In a miniature camera gimbal, this arm carries the tilt motor and camera from the roll motor. Datum: x forward along the roll axis, z up.

- The roll motor's output face is at x -15, with M1.6 threads at z +-5.
- The tilt motor, 16 mm across, seats at y -27, centred on x 18, with M1.6 threads at z +-5. It drives a 36 mm ball centred at (18, 0, 0).
- Three leads of 1.3, 1.2 and 0.9 mm come through the roll motor's 3.5 mm bore and go to the tilt motor.
- Two 2 mm pins on the neighbouring arm lie parallel to x, 9.6 mm from the roll axis. They sit 57.9 degrees above and below the -y direction and reach x -11.8. They must stop this arm at 32 degrees of roll each way.
- The arm holds a 2 mm pin along y at x 10.1, z 5.4, which stops the ball's tilt.

Motors peak at 0.015 N m. Flex spoils the picture. 100 a year.

Stiffness decides the material. Aluminium is some 40 times stiffer than printed nylon, so 7075 allows a slim arm. At 100 a year it is milled from a block in two set-ups, and its holes are drilled in a simple jig.

The arm is one bar, 4.5 x 6.4 mm, that turns the corner beside the ball on a 20 mm centre-line radius. The 6.4 mm width follows from the roll pins. Half the arm plus half a pin is 4.2 mm, which at 9.6 mm radius takes up 25.9 degrees, and 57.9 - 25.9 = 32.

A groove on the inside, 3.2 wide and 2.7 deep, beds the leads. They enter by a 4 mm hole, which leaves room for a thin rubber bush. The bar keeps 1.8 mm behind the groove.

At each motor, ears 15 mm long and 2.8 thick take the two screws. The tilt ear is longer toward the roll motor, to hold the stop pin. Bevelled back edges take off weight.

CAD program (build123d, mm):

```python
"""Roll arm. Origin: where the pan axis meets the roll axis."""

from math import acos, asin, cos, degrees, radians, sqrt, tan
from build123d import *

STOP_PIN_D = 2
STOP_R = 9.6
STOP_EAR = 10
TILT_PIN_Z = 5.4
SMALL_MOTOR_H = 10
SMALL_HOLES = 10
YOKE_T, YOKE_W, YOKE_BEVEL, BEVEL_CLEAR = 4.5, 6.4, 1.2, 0.5
EAR_SPAN, EAR_L, YOKE_GRIP = 15, 6, 2.8  # the ears that a motor is screwed to; the grip lies under a screw's head
ROLL_MOTOR_X, ROLL_ARM_R = -25, 20
YOKE_GROOVE_W = 3.2
YOKE_GROOVE_DEPTH = 2.7
ROLL_WAY = 4
BALL_X = 18
BALL_FLAT = 17
M16_CLEAR = 1.8
UP, DOWN = (Align.CENTER, Align.CENTER, Align.MIN), (Align.CENTER, Align.CENTER, Align.MAX)
X, Y, Z = Vector(1, 0, 0), Vector(0, 1, 0), Vector(0, 0, 1)


def rod(start, way, d, length, mode=Mode.ADD):
    """A round boss or hole that runs from start along way."""
    with Locations(Plane(start, z_dir=way)):
        Cylinder(d / 2, length, align=UP, mode=mode)


def hole(start, way, d, depth):
    rod(start, way, d, depth, Mode.SUBTRACT)


def block(x0, x1, y0, y1, z0, z1, mode=Mode.ADD):
    with Locations(((x0 + x1) / 2, (y0 + y1) / 2, (z0 + z1) / 2)):
        Box(abs(x1 - x0), abs(y1 - y0), abs(z1 - z0), mode=mode)


def bends(corners, radius):
    """For each inner corner of a run: start, middle and end of its arc, each with its direction. A fourth number is that corner's own radius."""
    points = [Vector(tuple(c)[:3]) for c in corners]
    arcs = []
    for before, corner, after, given in zip(points, points[1:], points[2:], corners[1:]):
        r = (*given, radius)[3]
        into, out = (corner - before).normalized(), (after - corner).normalized()
        half = acos(into.dot(out)) / 2
        middle = corner + (out - into).normalized() * r * (1 / cos(half) - 1)
        arcs.append([(corner - into * r * tan(half), into), (middle, (into + out).normalized()), (corner + out * r * tan(half), out)])
    return points, arcs


def course(corners, radius):
    """A run of straights and arcs, as a wire."""
    points, arcs = bends(corners, radius)
    edges, last = [], points[0]
    for (start, _), (middle, _), (end, _) in arcs:
        if (start - last).length > 1e-4:
            edges.append(Edge.make_line(last, start))
        edges.append(Edge.make_three_point_arc(start, middle, end))
        last = end
    if (points[-1] - last).length > 1e-4:
        edges.append(Edge.make_line(last, points[-1]))
    return Wire(edges)


def band(corners, radius, across, thick, wide, mode=Mode.ADD, turn=0):
    """A flat section swept along a run that lies square to across."""
    path = course(corners, radius)
    with BuildSketch(Plane(path @ 0, x_dir=across, z_dir=path % 0)) as section:
        Rectangle(wide, thick, turn)
    sweep(section.sketch, path, mode=mode)


ROLL_FACE = ROLL_MOTOR_X + SMALL_MOTOR_H
TILT_FACE = -BALL_FLAT - SMALL_MOTOR_H  # the tilt stator's face, along y
TILT_PIN_ANGLE = 180 - degrees(asin(TILT_PIN_Z / STOP_R))  # from ahead, over the top
TILT_PIN = Vector(BALL_X + STOP_R * cos(radians(TILT_PIN_ANGLE)), TILT_FACE - YOKE_GRIP, TILT_PIN_Z)
ROLL_OUTPUT = Plane((ROLL_FACE, 0, 0), x_dir=Z, z_dir=-X)
TILT_STATOR = Plane((BALL_X, TILT_FACE, 0), x_dir=Z, z_dir=Y)


def roll_arm_course(inward):
    x, y = ROLL_FACE + YOKE_T / 2 + inward, TILT_FACE - YOKE_T / 2 + inward
    return [(x, EAR_L / 2, 0), (x, y, 0, ROLL_ARM_R - inward), (BALL_X + EAR_L / 2, y, 0)]


ROLL_BEVEL_FROM = EAR_L + 2.5


def bevel_course(arm_course, start):
    """The centre line of the bevel's cutter: it runs in from behind the arm's back, and off the far end."""
    (first, corner, last), clear = arm_course(-YOKE_T / 2 - BEVEL_CLEAR), arm_course(-YOKE_T / 2 - BEVEL_CLEAR - YOKE_BEVEL - 0.1)[0]
    into, out = (Vector(corner[:3]) - Vector(first)).normalized(), (Vector(last) - Vector(corner[:3])).normalized()
    return [tuple(Vector(clear) + into * start), (*(Vector(first) + into * (start + 3)), 4), corner, tuple(Vector(last) + out * 3)]


def bevel(run, across):
    side = (YOKE_BEVEL + BEVEL_CLEAR) * sqrt(2)
    for face in (-YOKE_W / 2, YOKE_W / 2):
        band([(*(Vector(c[:3]) + across * face), *c[3:]) for c in run], 0, across, side, side, Mode.SUBTRACT, 45)


def ears(plane, one=EAR_L / 2, other=EAR_L / 2):
    """What a small motor is screwed to, on plane and behind it; the screws lie along its x. The ears reach that far to -y and +y."""
    with Locations(plane):
        block(-EAR_SPAN / 2, EAR_SPAN / 2, -one, other, -YOKE_GRIP, 0)
        with GridLocations(SMALL_HOLES, 0, 2, 1):
            Cylinder(M16_CLEAR / 2, YOKE_GRIP, align=DOWN, mode=Mode.SUBTRACT)


with BuildPart() as arm:
    band(roll_arm_course(0), 0, Z, YOKE_T, YOKE_W)
    bevel(bevel_course(roll_arm_course, ROLL_BEVEL_FROM), Z)
    ears(ROLL_OUTPUT)
    ears(TILT_STATOR, STOP_EAR)
    hole(TILT_PIN, Y, STOP_PIN_D, YOKE_GRIP)
    band(roll_arm_course(YOKE_T / 2), 0, Z, 2 * YOKE_GROOVE_DEPTH, YOKE_GROOVE_W, Mode.SUBTRACT)
    hole(ROLL_OUTPUT.origin, X, ROLL_WAY, YOKE_T)

result = arm.part
```
